Thirteen loose cables, with a combined section of about 165 mm², run down through the hollow first axis of a robot arm, past a motor shaft that spins at 4,750 rpm, and must never touch it. Measured down from the floor of the turning link above: that link has a 34 mm hole, 17 mm long; the spinning bore is 36 mm at its narrowest and reaches from 21 to 129 mm; a fixed cover with a 35 mm hole follows, from 129.5 to 131 mm. The piece turns slowly with the upper link, up to 170° each way, while the cables twist inside it. On the floor, 59 mm across are free round the hole. 100 are needed a year.

What is needed is a smooth, still wall between cables and shaft. I print it in PA12, which is light, slides well against cable jackets and allows flared mouths without a tool.

The outside is 33.7 mm. That leaves a thin gap for adhesive in the link's 34 mm hole and 1.15 mm to the spinning bore. The bore is 30 mm, so the wall is 1.85 mm and the cables fill about a quarter of the room, which leaves them free to twist.

A tube held only at its top could swing against the shaft. It therefore reaches 134 mm down, through the fixed cover's 35 mm hole and 3 mm beyond, and the cover steadies its lower end.

A 38 mm collar, 1.5 mm thick, rests on the link's floor and sets the depth while the adhesive cures. The bore flares at the top and is chamfered at the bottom, where cables bend over the edges.

The model, in CadQuery:

```python
"""Base liner."""

import cadquery as cq

BOND = 0.3
hole, od, bore, length = 34, 34, 30, 134


def profile(*points):
    """Half the section of a round piece, from (diameter, z) points."""
    return cq.Workplane("XZ").polyline([(d / 2, z) for d, z in points]).close()


liner = profile(
    (hole + 4, 1.5),
    (hole + 4, 0),
    (hole - BOND, 0),
    (od - BOND, -length),
    (bore + 1, -length),
    (bore, 1 - length),
    (bore, -1.5),
    (bore + 3, 1.5),
).revolve(360, (0, 0, 0), (0, 1, 0))

result = liner
```
